- Two of these lift a shopping basket, one folding out over each end. Raised, their grips meet above the basket's middle and are held in one hand.
- Measured from the pivot axis, the basket's middle is 79 mm inward.
- The pivots are 14 mm holes in walls 4.1 mm thick, with outer faces 359 mm apart and 23 mm of free depth behind them.
- Folded, the handle goes round a skirt that ends 201.5 mm out and 178 mm to each side, with 84 mm corners. It rests on a lip 13 mm below the axis, whose edge is 211 mm out.
- It must stay within 260 mm outward and 215 mm to each side.
- Load along the arms: 170 N with the goods centred, 240 N with them 50 mm off centre. It should not bend permanently at 1.5 times either.
- It must go on without tools. 100,000 are needed a year.

Bending of the grip between its two arms governs. The grip is an H section 21 mm wide and 15 mm deep, with 4.5 mm walls and a 3 mm web. Grooved alike from both sides, it doesn't twist under load. The arms try to close and bear on the basket's walls, which relieves the grip. The estimate, to be tested, is 12 MPa at 170 N and 18 MPa at 1.5 times that, against about 28 MPa short-term yield for PP. At 1.5 times 240 N a grip 17.5 mm wide, with the same walls and web, would reach about 32 MPa and miss the target by over a tenth. At 21 mm the section modulus is about 940 mm³ instead of 695. The stiffer grip gets less relief from the arms, so its bending moment is some 8% higher, and the estimate is 32 × 695 / 940 × 1.08, or about 26 MPa. That meets the target, with only some 7% in hand. The handle reaches 226.5 mm outward, within its limit.

Injection moulding suits the shape, with the U flat and the pegs on the parting. The arms are 11 mm wide and taper from a 22 mm eye to the grip's depth, and are cored from below.

Each 13.6 mm peg turns in its hole and carries the load. Beyond it, two 18 mm wings fold to pass the hole and spring out behind the wall, catching about 1.3 mm a side. They only keep the peg in.

The model, in FreeCAD:

```python
"""Carry handle."""

import FreeCAD as App
import Part
from FreeCAD import Vector
from math import asin, atan2, copysign, cos, degrees, pi, radians, sin, tan

DRAFT = 1
RIB_DRAFT = 0.6
END_BOW = 600
PULL_H = 22
HANDLE_RIB = 2.4
CARRY_IN, CARRY_OUT, CARRY_H, CARRY_R = (205.5, 180, 86), (226.5, 191, 96), 15, 2
CARRY_EYE, CARRY_TAPER_L, CARRY_GROOVE_X, CARRY_POCKET, CARRY_POCKETS = 22, 135, 121, 22.5, 6
CARRY_WALL, CARRY_ARM_WALL, CARRY_WEB, CARRY_BLEND_R = 4.5, 4, 3, 600
CARRY_CORE_W = 3
PEG_HOLE = 14
PEG_PLAY = 0.4
CARRY_PEG_L = 4.8
PEG_WALL = 4
PEG_END = 2
WING_L, WING_T, WING_H, WING_GAP, WING_SPAN, WING_R, STEM, NOSE = 18, 2.2, 8, 1.2, 17, (8.7, 5.6), 3.5, 2

ORIGIN, X, Y, Z = Vector(0, 0, 0), Vector(1, 0, 0), Vector(0, 1, 0), Vector(0, 0, 1)


def slope(angle):
    return tan(radians(angle))


FAR = 400
PEG_D = PEG_HOLE - PEG_PLAY


def outline(size, inset=0):
    """Straight sides, bowed ends and round corners."""
    half_l, half_w, r, bow = (length - inset for length in (*size, END_BOW))
    a = asin((half_w - r) / (bow - r))  # where the bow meets the corner
    mid = (a + pi / 2) / 2
    bow_x = half_l - bow
    x = bow_x + (bow - r) * cos(a)
    end_x, end_y = bow_x + bow * cos(a), bow * sin(a)
    mid_x, mid_y = x + r * cos(mid), half_w - r + r * sin(mid)
    edges = []
    for s in (1, -1):
        edges += [
            Part.Arc(Vector(s * end_x, -s * end_y, 0), Vector(s * half_l, 0, 0), Vector(s * end_x, s * end_y, 0)),
            Part.Arc(Vector(s * end_x, s * end_y, 0), Vector(s * mid_x, s * mid_y, 0), Vector(s * x, s * half_w, 0)),
            Part.LineSegment(Vector(s * x, s * half_w, 0), Vector(-s * x, s * half_w, 0)),
            Part.Arc(Vector(-s * x, s * half_w, 0), Vector(-s * mid_x, s * mid_y, 0), Vector(-s * end_x, s * end_y, 0)),
        ]
    return Part.Wire([edge.toShape() for edge in edges])


def rounded(corners, inset=0):
    """A polygon of counterclockwise corners (x, y, radius)."""
    points = [Vector(x, y, 0) for x, y, _ in corners]
    path = []
    for i, (_, _, r) in enumerate(corners):
        before = (points[i] - points[i - 1]).normalize()
        after = (points[(i + 1) % len(points)] - points[i]).normalize()
        turn = atan2(before.cross(after).z, before.dot(after))
        inward = Z.cross(before + after).normalize()
        corner = points[i] + inward * (inset / cos(turn / 2))
        if r:
            r = copysign(r, turn) - inset  # negative in a hollow corner
            reach = r * tan(turn / 2)
            middle = corner + inward * (r / cos(turn / 2) - r)
            path.append([corner - before * reach, middle, corner + after * reach])
        else:
            path.append([corner])
    edges = []
    for i, stop in enumerate(path):
        edges.append(Part.LineSegment(path[i - 1][-1], stop[0]).toShape())
        if len(stop) == 3:
            edges.append(Part.Arc(*stop).toShape())
    return Part.Wire(edges)


def rectangle(length, width, r=0):
    """Corners of a centred rectangle."""
    x, y = length / 2, width / 2
    return [(-x, -y, r), (x, -y, r), (x, y, r), (-x, y, r)]


def drafted(plan, size, z0, z1, angle, inset=0):
    """A prism that narrows upward from its plan at z0."""
    low = plan(size, inset).translated(Vector(0, 0, z0))
    high = plan(size, inset + (z1 - z0) * slope(angle)).translated(Vector(0, 0, z1))
    return Part.makeLoft([low, high], True, True)


def flared(size, inset, z0, z1, angle):
    """A prism that widens upward from its outline at z0."""
    return drafted(outline, size, z0, z1, -angle, inset)


def across(profile):
    """A prism along Y, as far to both sides, from a profile in XZ."""
    return Part.Face(profile).extrude(Vector(0, 2 * FAR, 0)).translated(Vector(0, -FAR, 0))


def doubled(shape, normal):
    """A shape and its mirror image."""
    return shape.fuse(shape.mirror(ORIGIN, normal))


def handle(inner, outer, side_view, edge_r, peg_l):
    """A solid U about the pivot axis Y, with a stiff, unsplit peg on each arm that turns in the rim."""
    r, root = PEG_D / 2, inner[1]
    u = (
        drafted(outline, outer, 0, PULL_H, DRAFT)
        .cut(flared(inner, 0, 0, PULL_H, DRAFT))
        .common(side_view)
    )
    grip_edges = [e for e in u.Edges if abs(e.CenterOfMass.y) < 1 and e.CenterOfMass.z > 1]
    u = doubled(u.makeFillet(edge_r, grip_edges), Z).removeSplitter()
    profile = Part.makePolygon([  # pegs with flared roots
        Vector(0, root - peg_l, 0),
        Vector(r, root - peg_l, 0),
        Vector(r, root - PEG_PLAY, 0),
        Vector(r + 2 * PEG_PLAY, root + PEG_PLAY, 0),
        Vector(0, root + PEG_PLAY, 0),
        Vector(0, root - peg_l, 0),
    ])
    pegs = doubled(Part.Face(profile).revolve(ORIGIN, Y, 360), Y)
    # each is cored from the side that bears no load
    top, flare = r - PEG_WALL, PULL_H * slope(RIB_DRAFT)
    plan = rectangle(
        2 * (r - PEG_WALL) + 2 * flare, peg_l - PEG_END + PEG_PLAY + 2 * flare, PEG_WALL / 4 + flare
    )
    peg_core = drafted(rounded, plan, top - PULL_H, top, RIB_DRAFT)
    peg_core = peg_core.translated(Vector(0, root - (peg_l - PEG_END - PEG_PLAY) / 2, 0))
    peg_cores = peg_core.fuse(peg_core.rotated(ORIGIN, Z, 180))
    return u.fuse(pegs).cut(peg_cores).removeSplitter()


def pockets(inner, outer, floor, wall, arm_wall, start, pitch, count):
    """The groove of a U, open to +z, less the cross ribs along the grip."""
    thinner = wall - arm_wall
    island = (inner[0], inner[1] - thinner, inner[2])
    end = across(Part.makePolygon([
        Vector(start, 0, floor),
        Vector(FAR, 0, floor),
        Vector(FAR, 0, PULL_H),
        Vector(start - (PULL_H - floor) * slope(RIB_DRAFT), 0, PULL_H),
        Vector(start, 0, floor),
    ]))
    turn = degrees(pitch * count / 2 / END_BOW)
    grip_x = (inner[0] + outer[0]) / 2
    rib = drafted(rounded, rectangle(PULL_H, HANDLE_RIB), floor, floor + 2 * PULL_H, RIB_DRAFT)
    rib = rib.translated(Vector(grip_x, 0, 0))
    room = (
        flared((outer[0], outer[1] + thinner, outer[2]), wall, floor, PULL_H, RIB_DRAFT)
        .cut(drafted(outline, island, floor, PULL_H, RIB_DRAFT, -wall))
        .common(end)
    )
    for i in range(count + 1):
        room = room.cut(rib.rotated(Vector(grip_x - END_BOW, 0, 0), Z, turn * (2 * i / count - 1)))
    return room


def arrow_head():
    """The snap on the end of a carry peg, along +y: two wings fold to pass the hole and spring out behind the skirt."""
    spread, fold, root = WING_SPAN / 2, STEM / 2 + WING_GAP, WING_GAP + WING_L
    r = WING_GAP / 2
    half = [
        (STEM / 2, -PEG_END / 2, 0),
        (STEM / 2, root, r),
        (fold, root, r),
        (spread - WING_T, WING_GAP, 0),
        (spread, WING_GAP, 0),
        (fold + WING_T, root, r),
        (fold, root + NOSE, 0),
    ]
    plan = half + [(-x, y, r) for x, y, r in reversed(half)]
    tip = root + 2 * NOSE
    profile = Part.makePolygon([  # the wings are rounded to suit the hole
        Vector(0, -PEG_END, 0),
        Vector(0, tip, 0),
        Vector(0, tip, WING_R[1]),
        Vector(0, -PEG_END, WING_R[0]),
        Vector(0, -PEG_END, 0),
    ])
    cone = Part.Face(profile).revolve(ORIGIN, Y, 360)
    return doubled(drafted(rounded, plan, 0, WING_H / 2, RIB_DRAFT), Z).common(cone)


lean = degrees(asin((CARRY_EYE - CARRY_H) / 2 / CARRY_TAPER_L))

# upper half of an arm, which tapers from its eye
eye_r = CARRY_EYE / 2
eye_x, eye_z = eye_r * sin(radians(lean)), eye_r * cos(radians(lean))
eye_mid = radians(135 - lean / 2)
knee_x = eye_x + (eye_z - CARRY_H / 2) / slope(lean)
blend = CARRY_BLEND_R * slope(lean / 2)
eye_start = Vector(-eye_r, 0, 0)
eye_end = Vector(eye_x, 0, eye_z)
blend_start = Vector(knee_x - blend * cos(radians(lean)), 0, CARRY_H / 2 + blend * sin(radians(lean)))
blend_mid = Vector(
    knee_x + blend - CARRY_BLEND_R * sin(radians(lean / 2)),
    0,
    CARRY_H / 2 + CARRY_BLEND_R * (1 - cos(radians(lean / 2))),
)
blend_end = Vector(knee_x + blend, 0, CARRY_H / 2)
far_top, far_bottom = Vector(FAR, 0, CARRY_H / 2), Vector(FAR, 0, 0)
side = across(Part.Wire([edge.toShape() for edge in (
    Part.Arc(eye_start, Vector(eye_r * cos(eye_mid), 0, eye_r * sin(eye_mid)), eye_end),
    Part.LineSegment(eye_end, blend_start),
    Part.Arc(blend_start, blend_mid, blend_end),
    Part.LineSegment(blend_end, far_top),
    Part.LineSegment(far_top, far_bottom),
    Part.LineSegment(far_bottom, eye_start),
)]))
carry = handle(CARRY_IN, CARRY_OUT, side, CARRY_R, CARRY_PEG_L)

# grooved alike from both sides, the grip doesn't twist under load
room = pockets(
    CARRY_IN, CARRY_OUT, CARRY_WEB / 2, CARRY_WALL, CARRY_ARM_WALL, CARRY_GROOVE_X, CARRY_POCKET, CARRY_POCKETS
)
carry = carry.cut(room).cut(room.mirror(ORIGIN, Z))

# the arms are cored out from below
r = CARRY_EYE / 2 - CARRY_ARM_WALL
core_end = -r + (r + CARRY_GROOVE_X - HANDLE_RIB) * cos(radians(lean))
core_top = CARRY_CORE_W / 2 - CARRY_EYE * slope(RIB_DRAFT)
shift = CARRY_EYE * slope(DRAFT)
core_ends = across(Part.makePolygon([
    Vector(-r - shift, 0, -CARRY_EYE),
    Vector(core_end + shift, 0, -CARRY_EYE),
    Vector(core_end - shift, 0, CARRY_EYE),
    Vector(-r + shift, 0, CARRY_EYE),
    Vector(-r - shift, 0, -CARRY_EYE),
]))
arm_y = (CARRY_IN[1] + CARRY_OUT[1]) / 2
profile = Part.makePolygon([
    Vector(-r - FAR, arm_y - CARRY_CORE_W / 2, r - CARRY_EYE),
    Vector(-r - FAR, arm_y + CARRY_CORE_W / 2, r - CARRY_EYE),
    Vector(-r - FAR, arm_y + core_top, r),
    Vector(-r - FAR, arm_y - core_top, r),
    Vector(-r - FAR, arm_y - CARRY_CORE_W / 2, r - CARRY_EYE),
])
core = (
    Part.Face(profile)
    .extrude(X * (2 * FAR))
    .rotated(Vector(-r, 0, r), Y, lean)
    .common(core_ends)
)
top_edge = max(core.Edges, key=lambda e: e.CenterOfMass.z)
cores = doubled(core.makeFillet(r, [top_edge]), Y)
carry = carry.cut(cores)

snap = arrow_head().translated(Vector(0, CARRY_PEG_L - CARRY_IN[1], 0))
snaps = snap.fuse(snap.rotated(ORIGIN, Z, 180))
result = carry.fuse(snaps).removeSplitter()
Part.show(result)
```
